Please design the stator iron for a two-pole, 50 Hz induction motor that drives a cabinet fan. The rotor runs round the outside of it. Its iron has a bore of 67.8 mm and covers the first 34 mm from our datum, the shoulder on the fixed tube that carries your part. An air gap of 0.4 mm is wanted.

The tube is 27.00 mm across for 26 mm from the shoulder, then 26.6 mm. It must hold the stator against 0.22 N·m and take its heat away.

There are two windings a quarter turn apart, and each fills six slots. The fuller one has 370 wires of 0.30 mm in a slot. A moulded liner 0.85 mm thick and a 0.5 mm wedge also go into every slot, and bare copper should fill less than half of what is left. The motor runs without a break in air of up to 55 °C. Volume is 20,000 a year.

The field changes at 50 Hz, so solid iron would heat up with eddy currents. I stamp 0.5 mm laminations of M400-50A and interlock them in the die, 68 for the 34 mm that the rotor's iron covers.

The outside is 67 mm, which leaves the 0.4 mm air gap. The bore is ground to 26.97 mm, 0.03 mm under the tube. That press fit has to hold 0.22 / 0.0135 = 16 N at the tube's surface, and it also passes the heat on.

Twelve slots give each winding its six. The teeth are parallel, 4.2 mm wide, so the slots widen outward. With liner and wedge in, a slot keeps about 57 mm². The 370 wires have 370 x 0.071 = 26 mm² of copper, or 46%.

Inside the slots 8.8 mm of iron remains. In a two-pole motor this yoke carries half of a pole's flux, and I estimate 1.5 T there. The slots open outward through mouths of 2.4 mm, where the wire goes in.

The model, in build123d:

```python
"""Stator stack."""

from functools import cache
from math import cos, radians, tan
from build123d import *

SEAT_R = 13.5
STACK_L = 34
STATOR_R = 33.5
SLOTS, SLOT_IN, SLOT_OUT, TOOTH, SLOT_MOUTH = 12, 22.3, 31.5, 4.2, 2.4  # yokes at 1.5 T
STATOR_PRESS = 0.03
STATOR_BORE = SEAT_R - STATOR_PRESS / 2


def outline(points, mode=Mode.ADD):
    """A polygon that faces the way of its sketch."""
    points = list(points)
    area = sum(a[0] * b[1] - a[1] * b[0] for a, b in zip(points, points[1:] + points[:1]))
    return Polygon(*(points if area > 0 else points[::-1]), align=None, mode=mode)


def slot_outline(inset=0, wedge=0):
    """A stator slot between parallel teeth, along x."""
    half = radians(180 / SLOTS)
    ends = [(x, x * tan(half) - (TOOTH / 2 + inset) / cos(half)) for x in (SLOT_IN + inset, SLOT_OUT - inset - wedge)]
    return ends + [(x, -y) for x, y in ends[::-1]]


@cache
def make_stator_stack(stock=0):
    """With stock: before its bore is ground."""
    with BuildPart() as stack:
        with BuildSketch():
            Circle(STATOR_R)
            Circle(STATOR_BORE - stock, mode=Mode.SUBTRACT)
            with PolarLocations(0, SLOTS):
                outline(slot_outline(), Mode.SUBTRACT)
            with PolarLocations(STATOR_R, SLOTS):
                Rectangle(6, SLOT_MOUTH, mode=Mode.SUBTRACT)
        extrude(amount=STACK_L)
    return stack.part


result = make_stator_stack()
```
